- Holds and mounts a small air gripper: two opposed pistons swing two fingers.
- Datum: midway between the pivots; x across, y deep, z up.
- Pivots: 2.5 × 16 mm dowels along y at x ±7.25, up to 150 N each.
- Fingers: 6 mm thick, swinging 14°. Between the pivots their arms rise to z 3.1. Their tails stand at x 8.2 to 10.9, up to z 13, and swing outward.
- A spring between the fingers, down to z −9.0, needs cover.
- Pistons: 12 mm bore along x at z 10.3. Crowns rest 0.5 mm from centre and move out 2.6 mm; lip seals work to x 6.7.
- Air at 0.7 MPa through an M5 fitting on top, 6 mm thread, then a press-in plug 3.03 × 2.5 mm with a 3.8 mm flange.
- A 4 mm round switch lies along x, within 9 mm of the bore's axis.
- Mounting: M10 × 1, through an 8 mm plate between two 4 mm nuts.
- Room: 35 × 20 mm in plan.
- 1,000 a year.

The body is pressure vessel, bearing block and mounting stud together, so I cut it from one square bar of 6061-T6. The shank and port are turned and the rest is milled. No joint between cylinder and shank then needs sealing.

The block is 22 × 17 mm. The bore is open at both ends, with a 1 mm collar in the middle as the pistons' stop. Cones at the mouths and ramps over the tail slots lead the seal lips in.

A 6.15 mm slot takes the fingers. Its roof at z 3.3 clears the arms by 0.2 mm and leaves a 1 mm web under the bore, at about 13 MPa. The cheeks run down to z −10 to cover the spring.

The switch groove is 8.9 mm from the bore's axis, which leaves 0.86 mm of wall. The pivot holes end at a shoulder, with a 1.9 mm hole behind for a drift. The shank has 18 mm of thread for the 16 mm stack.

The part in CadQuery (millimetres):

```python
"""Body. Cylinder, cheeks and shank in one piece. Origin: midway between the pivots."""

from math import radians, tan
import cadquery as cq

pivot_x = 7.25                      # each pivot from the centre line
pivot_d, pivot_l = 2.5, 16          # ISO 8734 hardened dowel
press = 0.02
pin_lead, knockout_d = 0.25, 1.9    # a pressed dowel's hole has a lead-in, and ends at a shoulder round a hole for a drift
bore_d, bore_z = 12, 10.3           # cross cylinder, H8
body_w, body_top, body_bottom, corner_r = 22, 22, -10, 5
body_t = 17
edge = 0.3                          # chamfer round both faces
mouth_d, lead_in_angle = 12.7, 30   # cone that takes the seal's lip into the bore
ramp_d, ramp_depth = 10, 0.4        # scallop over each tail slot, ending in a cone that lifts the lip onto the web
collar_d, collar_w = 10, 1          # ring in the middle of the bore, on which both pistons stop
slot_w, slot_lead = 6.15, 0.5       # finger slot, with room for the body's anodising and the fingers' nickel, and its lead-in
slot_roof, web_w = 3.3, 16.2        # web under the cylinder, between the two tail slots
groove_z, groove_mouth = 16.5, 3.4  # C-slot for a 4 mm round cylinder switch
groove_d, groove_sunk = 4.1, 2.1    # its round part
tick_count, tick_pitch, tick_short, tick_long, tick_group = 25, 0.85, 1.8, 2.6, 5
tick_depth = 0.15
shank_d = 10
shank_l = 19.5
shank_chamfer = 0.6
port_d = 5
port_l = 7
port_drill, port_depth = 4.2, 10
seat_d, seat_l, passage_d = 3, 3.5, 2.6                 # restrictor seat and air passage
shank_top = body_top + shank_l
port_floor = shank_top - port_depth
groove_y = -body_t / 2 + groove_sunk
tick_top = groove_z - groove_mouth / 2
ticks = [(k * tick_pitch, tick_short if k % tick_group else tick_long) for k in range(-(tick_count // 2), tick_count // 2 + 1)]
lead_in = (mouth_d - bore_d) / 2 / tan(radians(lead_in_angle))
ramp_z = bore_z - bore_d / 2 - ramp_depth + ramp_d / 2
ramp_l = ramp_d / 2 / tan(radians(lead_in_angle))

body = (
    cq.Workplane("XY", origin=(0, 0, body_bottom))
    .box(body_w, body_t, body_top - body_bottom, centered=(True, True, False))
    .edges("|Y and <Z").fillet(corner_r)
    .faces("<Y or >Y").edges().chamfer(edge)
)

# Shank
shank = (
    cq.Workplane("XY", origin=(0, 0, body_top))
    .circle(shank_d / 2).extrude(shank_l)
    .faces(">Z").edges().chamfer(shank_chamfer)
)
body = body.union(shank)

# Cross bore with a lead-in at each end and a collar in the middle
half_bore = [(body_w / 2, 0), (body_w / 2, mouth_d / 2), (body_w / 2 - lead_in, bore_d / 2),
             (collar_w / 2, bore_d / 2), (collar_w / 2, collar_d / 2)]
bore = (
    cq.Workplane("XY", origin=(0, 0, bore_z))
    .polyline(half_bore + [(-x, y) for x, y in reversed(half_bore)]).close()
    .revolve(360, (0, 0, 0), (1, 0, 0))
)
body = body.cut(bore)

# Ramps that take the seals over the tail slots
ramp = (
    cq.Workplane("XY", origin=(0, 0, ramp_z))
    .polyline([(web_w / 2 - ramp_l, 0), (web_w / 2, ramp_d / 2), (body_w - web_w / 2, ramp_d / 2), (body_w - web_w / 2, 0)]).close()
    .revolve(360, (0, 0, 0), (1, 0, 0))
)
body = body.cut(ramp).cut(ramp.mirror("YZ"))

# Finger slot, and a slot up each side into the bore for the tails
slot = (
    cq.Workplane("XZ")
    .polyline([(-body_w / 2, body_bottom), (body_w / 2, body_bottom), (body_w / 2, bore_z), (web_w / 2, bore_z),
               (web_w / 2, slot_roof), (-web_w / 2, slot_roof), (-web_w / 2, bore_z), (-body_w / 2, bore_z)]).close()
    .extrude(slot_w / 2, both=True)
)
body = body.cut(slot)

# Lead-in round both cheeks
rim = (
    cq.Workplane("XZ")
    .moveTo(-body_w / 2, bore_z)
    .lineTo(-body_w / 2, body_bottom + corner_r)
    .tangentArcPoint((-body_w / 2 + corner_r, body_bottom), relative=False)
    .lineTo(body_w / 2 - corner_r, body_bottom)
    .tangentArcPoint((body_w / 2, body_bottom + corner_r), relative=False)
    .lineTo(body_w / 2, bore_z)
)
slot_rim = (
    cq.Workplane("XY", origin=(-body_w / 2, 0, bore_z))
    .polyline([(-slot_lead, -slot_w / 2 - 2 * slot_lead), (slot_lead, -slot_w / 2),
               (slot_lead, slot_w / 2), (-slot_lead, slot_w / 2 + 2 * slot_lead)]).close()
    .sweep(rim)
)
body = body.cut(slot_rim)

# Pivot holes: the pins go in from the front, down to a shoulder in the back cheek
pivots = [(-pivot_x, 0), (pivot_x, 0)]
body = (
    body.copyWorkplane(cq.Workplane("XZ", origin=(0, -body_t / 2, 0)))
    .pushPoints(pivots).cboreHole(knockout_d, pivot_d - press, pin_lead + pivot_l, body_t)
    .pushPoints(pivots).cskHole(knockout_d, pivot_d + 2 * pin_lead, 90, body_t)
)

# Sensor groove
groove = (
    cq.Workplane("YZ", origin=(0, groove_y, groove_z))
    .circle(groove_d / 2).extrude(body_w / 2, both=True)
    .center(-groove_sunk / 2, 0).rect(groove_sunk, groove_mouth).extrude(body_w / 2, both=True)
)
body = body.cut(groove)

# Scale for setting the switch
for length in (tick_short, tick_long):
    marks = (
        cq.Workplane("XY", origin=(0, -body_t / 2, tick_top))
        .pushPoints([(x, 0) for x, tick in ticks if tick == length])
        .polygon(4, 2 * tick_depth).extrude(-length)
    )
    body = body.cut(marks)

# Air port, restrictor seat and passage to the middle of the bore
for d, depth in ((port_d, port_l), (port_drill, port_depth), (passage_d, shank_top - bore_z)):
    body = body.cut(cq.Workplane("XY", origin=(0, 0, shank_top)).circle(d / 2).extrude(-depth))
body = (
    body.copyWorkplane(cq.Workplane("XY", origin=(0, 0, port_floor)))
    .cskHole(seat_d, seat_d + 2 * pin_lead, 90, seat_l)
)

result = body
```
